Eight of these, 2400 a year, tie the four legs of a welded machine stand together at two heights. Each fits between two square legs of 66.7 mm with 6 mm corners, whose facing sides are 486.65 mm apart, and lies flush with their outer faces; the upper four also carry the edge of a 12.7 mm top plate. When the arm on the stand stops hard, the frame sways and each end takes a bending moment of about 350 N m.

A closed section resists both the sway and the twist of the stand, and it only needs sawing. I take S235 square tube of 57.15 mm with a 4.76 mm wall. Its section modulus is 15 300 mm³, so 350 N m gives 23 MPa. The section is chosen for stiffness and for sound welds, not for strength.

The tube is 9.5 mm narrower than the leg. With the outer faces flush, that whole step lies on the inside, where 3.5 mm of flat leg is left for a fillet weld; on the outside the leg's rounded corner forms the groove. Both ends are cut square at 486.65 mm and butt against the legs. They need no edge breaking, because the welds cover them. There are no holes.

The part in build123d (millimetres):

```python
"""Rail."""

from functools import cache
from build123d import *

STAND = 620
LEG, RAIL, TUBE_WALL, TUBE_CORNER = 66.675, 57.15, 4.76, 6  # 2 5/8 and 2 1/4 inch square tube


def one(builder):
    """The builder's single solid, about its own origin."""
    (solid,) = builder.part.solids()
    return solid


RAIL_LONG = STAND - 2 * LEG


def square_tube(side, long):
    with BuildPart() as tube:
        with BuildSketch():
            RectangleRounded(side, side, TUBE_CORNER)
            RectangleRounded(side - 2 * TUBE_WALL, side - 2 * TUBE_WALL, TUBE_CORNER - TUBE_WALL, mode=Mode.SUBTRACT)
        extrude(amount=long)
    return one(tube)


@cache
def make_rail():
    return square_tube(RAIL, RAIL_LONG)


result = make_rail()
```
